- Carries one line, up to 200 A, down the middle of a panel board to ten take-off straps. 1,000 a year.
- Datum: the M6 bolt at its top, where it laps a cross link 20 wide on its back. All places are measured down from there.
- Two insulating posts hold it from behind with M5 screws, at 85 and 482.
- The straps, each 10 wide, stand on its front at 116 and every 36 after that, to 440. Each has an M4 through bolt on the bar's centre line, which also locates it, and a peg 2 in diameter and 1 high, 6.5 to the left of the bolt, against turning.
- The other line's bar is parallel; its near edge is 26 from this centre line. Its ten straps, each 18 below one of this bar's own, lean over this bar: their undersides leave the level of the bars' fronts 27 from this centre line and climb toward it at 30°, until they turn straight forward 8 from it. Earthed steel begins 30 to the other side. Keep at least 8 of air.
- A short circuit pushes the bar sideways with 637 N, spread between the posts.

Current and fault force both settle the section. A 20 x 5 copper flat gives 200 / 100 = 2 A/mm². At the upper post's 5.5 hole, where the full current passes, it is 2.8 over a short length.

Lying flat, the bar meets the sideways force with its 20 mm width. Over 397 mm between posts the moment is 637 x 397 / 8 = 31.6 N m, about 100 MPa at a strap's holes, which half-hard copper bears. The air gap to the other bar is 16. The other line's straps come nearer: from this bar's front edge to their undersides it is (27 - 10) x sin 30° = 8.5, just over the 8 required. The next stock width, 25, would leave only (27 - 12.5) x sin 30° = 7.25.

It is 510 long and straight, sawn from stock and drilled in a jig. The top runs 10 past the link's bolt for a full 20 x 20 lap. The strap holes are 4.1, close on M4 so that they locate. The peg holes are 2.1 and only 1.5 deep, which leaves the back of the bar whole there. The copper stays bare for the joints.

The model, in CadQuery:

```python
"""Left busbar."""

import cadquery as cq

BAR_WIDTH, BAR_THICK = 20, 5
CROSS_ZS = (111, 508)
BUS_END_Z = 93
LINK_Z = 593
FINGERS, POLE_PITCH, FINGER_Z = 20, 18, 135
BUS_BOLT_HOLE = 4.1
PEG_HOLE = 2.1
PEG_HOLE_DEPTH = 1.5
FOOT_PEG = 6.5
DRILL_POINT = 0.3  # of 118 degrees, in diameters
CLEAR = {3: 3.4, 5: 5.5, 6: 6.6}

FINGER_ZS = [FINGER_Z + k * POLE_PITCH for k in range(FINGERS)]
FINGER_SIDES = [(-1) ** k for k in range(FINGERS)]  # the lowest stands on the right bar


def riser_places(side, offset=0):
    """On the busbar of that side, from the link's bolt; offset is away from the cabinet's centre line."""
    return [(side * offset, z - LINK_Z) for z, s in zip(FINGER_ZS, FINGER_SIDES) if s == side]


side = -1

bar = (
    cq.Workplane("XY", origin=(0, BUS_END_Z - LINK_Z, 0))
    .box(BAR_WIDTH, LINK_Z - BUS_END_Z + BAR_WIDTH / 2, BAR_THICK, centered=(True, False, False))
    .faces(">Z")
    .workplane(origin=(0, 0, 0))
    .hole(CLEAR[6])
    .pushPoints([(0, z - LINK_Z) for z in CROSS_ZS])
    .hole(CLEAR[5])
    .pushPoints(riser_places(side))
    .hole(BUS_BOLT_HOLE)
)

peg_drill = (
    cq.Workplane("XZ")
    .polyline([
        (0, 0),
        (PEG_HOLE / 2, 0),
        (PEG_HOLE / 2, -PEG_HOLE_DEPTH),
        (0, -PEG_HOLE_DEPTH - DRILL_POINT * PEG_HOLE),
    ])
    .close()
    .revolve(360, (0, 0, 0), (0, 1, 0))
)
for x, y in riser_places(side, FOOT_PEG):
    bar = bar.cut(peg_drill.translate((x, y, BAR_THICK)))

result = bar
```
